This door covers the electrics on a sweeper's right flank. Positions in mm on its flat outer plane: forward from the rear axle, and up from the belt line.

- Neighbouring shells end at −180 and 946, and at 404 above. Below, it may lap a skirt down to −54, where a hatch begins.
- Rear tyre, radius 200, centred at (0, −173).
- Hinge screws M6, in sleeves of Ø8, at 915 forward and 172, 208, 317 and 353 up.
- Locks Ø22 at (−125, 280), and at (640, 37) seated 9 mm outside the plane.
- A louvre with a 164 × 168 body at (25, 266), also seated 9 mm out.
- A light metal frame is taped behind its flat margins.
- Nothing more than 30 mm outside the plane.
- Sun, rain, daily opening; 100 a year.

A panel over a metre long at a hundred a year points to vacuum forming. I take 4 mm ABS, painted because the sun turns it brittle when bare, and rout the outline, 1,114 × 451 mm, which leaves 3 to 7 mm to the shells round it.

At the rear edge 3 mm would be too little. ABS grows about 0.09 mm per metre and kelvin, so over the 1,090 mm from the hinge screws a door 40 K warmer in the sun grows 3.9 mm. The play round the hinge sleeves gives back 0.5 mm at most, and the edge would still press on the shell by 0.4 mm. So I put the rear edge at −175, which leaves 5 mm, and 1.1 mm in the sun.

A flat sheet this size would drum and wave in the sun. So I raise most of it by 9 mm, which also gives lock and louvre their seats. The flat margins stay for the frame's tape.

The arch is cut to a radius of 218 mm, 18 mm more than the tyre. That cut leaves a weak edge, so a brow 22 mm high follows it. Measured along the cut, the brow stops some 65 mm short of the door's rear edge. It can't run on, because higher up its round end already comes within 14 mm of that edge. So the last stretch of the cut stays flat, and a plain outline would run out there to a sharp point of 37°. That corner could scratch a hand or break off, so I round it to a radius of 5 mm. All raised flanks slope at 45° and release from the mould, with rounded top edges so the sheet does not thin there.

Holes have room for what passes through: 22.5 mm for the locks, 9 mm for the hinge sleeves, and 165 × 169 mm for the louvre.

The model, in CadQuery:

```python
"""Right door."""

import math
import cadquery as cq

WALL = 4
GAP = 5  # at the rear edge, where the door grows 3.9 mm in the sun
TAIL_SEAM = -180
DOOR_Y, DOOR_V = (TAIL_SEAM + GAP, 939), (-50, 401)
ARCH_V, ARCH_R = -173, 218
HINGE_V = (190, 335)
HINGE_PITCH = 36
HINGE_LEAF_Y = 915
LOCK_AT, LOW_LOCK_AT, LOCK_BODY = (-125, 280), (640, 37), 22
DOOR_FIELD, DOOR_SWELL = [(-95, 160), (255, 160), (365, -25), (880, -25), (880, 388), (-95, 388)], 9
VENT = (160, 164)
VENT_AT = (25, 266)
SLEEVED = {5: 8, 6: 9}


def tan(angle):
    return math.tan(math.radians(angle))


def outline(points, radius):
    wire = cq.Wire.makePolygon(points, close=True)
    wire = wire.fillet2D(radius, wire.Vertices())
    return cq.Workplane("XY").newObject([wire]).toPending()


def door_field(height, inset):
    sketch = outline(DOOR_FIELD, 45)
    if inset:
        sketch = sketch.offset2D(-inset * tan(22.5))
    return sketch.extrude(height, taper=45)


def door_brow(height, inset):
    """A ridge along the arch: a revolved bar with half a cone at each end."""
    radius, start, size = ARCH_R + 44, 42, 76
    foot = 76 / 2 - inset * tan(22.5)
    top = foot - height
    bar = (
        cq.Workplane("XZ")
        .polyline([(radius - foot, 0), (radius + foot, 0), (radius + top, height), (radius - top, height)])
        .close()
        .revolve(size, (0, 0), (0, 1))
    )
    end = (
        cq.Workplane("XZ")
        .polyline([(0, 0), (foot, 0), (top, height), (0, height)])
        .close()
        .revolve(180, (0, 0), (0, 1))
    )
    return (
        bar.union(end.rotate((0, 0, 0), (0, 0, 1), 180).translate((radius, 0, 0)))
        .union(end.translate((radius, 0, 0)).rotate((0, 0, 0), (0, 0, 1), size))
        .rotate((0, 0, 0), (0, 0, 1), start)
        .translate((0, ARCH_V, 0))
    )


def swell(field, inset, radius):
    """A raised field of a formed panel, with flanks at 45 degrees; inset gives its inner face."""
    return field.faces(">Z").edges().fillet(radius - inset).translate((0, 0, -inset))


def door_body(inset):
    (back, front), (low, high) = DOOR_Y, DOOR_V
    return (
        cq.Workplane("XY", origin=(back - 40, low - 40, -24 - inset))
        .box(front - back + 80, high - low + 80, 24, centered=False)
        .union(swell(door_field(DOOR_SWELL, inset), inset, 16))
        .union(swell(door_brow(22, inset), inset, 16))
    )


def door_trim(z0, z1):
    """The door's outline with its openings; the free corner at the arch is rounded."""
    (back, front), (low, high) = DOOR_Y, DOOR_V
    height = z1 - z0
    arch = cq.Workplane("XY", origin=(0, ARCH_V, z0)).circle(ARCH_R).extrude(height)
    vent = (
        cq.Workplane("XY", origin=(*VENT_AT, z0))
        .rect(VENT[0] + 5, VENT[1] + 5)
        .extrude(height)
        .edges("|Z")
        .fillet(4)
    )
    return (
        cq.Workplane("XY", origin=(back, low, z0))
        .box(front - back, high - low, height, centered=False)
        .cut(arch)
        .edges("|Z")
        .edges(cq.selectors.NearestToPointSelector((back, low, (z0 + z1) / 2)))
        .fillet(5)
        .cut(vent)
    )


DOOR_SCREWS = [(HINGE_LEAF_Y, v + s * HINGE_PITCH / 2) for v in HINGE_V for s in (-1, 1)]


def make_right_door():
    return (
        door_body(0)
        .cut(door_body(WALL))
        .intersect(door_trim(-10, 40))
        .copyWorkplane(cq.Workplane("XY", origin=(0, 0, DOOR_SWELL)))
        .pushPoints([LOCK_AT, LOW_LOCK_AT])
        .hole(LOCK_BODY + 0.5)
        .pushPoints(DOOR_SCREWS)
        .hole(SLEEVED[6])
    )


result = make_right_door()
```
